Design the pin on which a robot's balancing cylinder swings. All positions run along the pin from the cylinder's middle.

- Two bracket cheeks, each 20 mm thick, stand 112 mm apart with reamed 30 mm holes.
- Two PTFE-lined bushes in the cylinder, 30 mm bore and 30 mm long, lie from 20 to 50 mm on each side.
- The cylinder pulls with 34 kN, always the same way, and swings through up to 31 degrees as the arm moves. If it overheats, a disc bursts at 57 kN.
- A keeper plate, 6 mm thick, is screwed to the outside of one cheek with its edge 10 mm from the pin's axis. It must stop the pin from sliding and from turning.
- Nobody greases the joint. It works in grinding dust, three shifts a day.
- The pin must come out for service.

Bending decides the steel. Each bush pulls with 17 kN at 35 mm from the middle, and each cheek holds at 66 mm, so the pin sees 17 x 31 = 527 N m. On 30 mm that is 199 MPa, and 332 MPa when the disc bursts. 42CrMo4 carries both with a good margin.

The PTFE liners run dry at 19 MPa, so they need a hard, smooth partner. The turned pin is induction hardened on its journal and ground to 29.98 mm, which still slides into the reamed cheeks.

The pin is 168 mm long. It passes one cheek by 2 mm and the keeper's cheek by 14, where a slot 6.2 mm wide is milled down to 9.9 mm from the axis. The keeper drops into it: the slot's walls stop sliding, its flat floor stops turning. Some 7.8 mm of full section remain outside. Both ends have 1 mm chamfers for entry.

The model, in CadQuery:

```python
"""Pivot pin."""

import cadquery as cq

FIT = 0.02  # off a shaft or spigot that slips in
PIN_D = 30
KEEPER = (80, 25, 6)
KEEPER_EDGE = 10
CHEEK_T = 20
CHEEK_GAP = 112


def make_pivot_pin():
    """The keeper lies in its slot, and holds it against sliding and turning."""
    half = CHEEK_GAP / 2 + CHEEK_T
    pin = (
        cq.Workplane("XY", origin=(0, 0, -half - 14))
        .circle((PIN_D - FIT) / 2)
        .extrude(2 * half + 16)
        .faces("|Z")
        .edges()
        .chamfer(1)
    )
    slot = (
        cq.Workplane("XY")
        .box(2 * PIN_D, PIN_D, KEEPER[2] + 0.2, centered=(True, False, False))
        .translate((0, KEEPER_EDGE - 0.1, -half - KEEPER[2] - 0.2))
    )
    return pin.cut(slot)


result = make_pivot_pin()
```
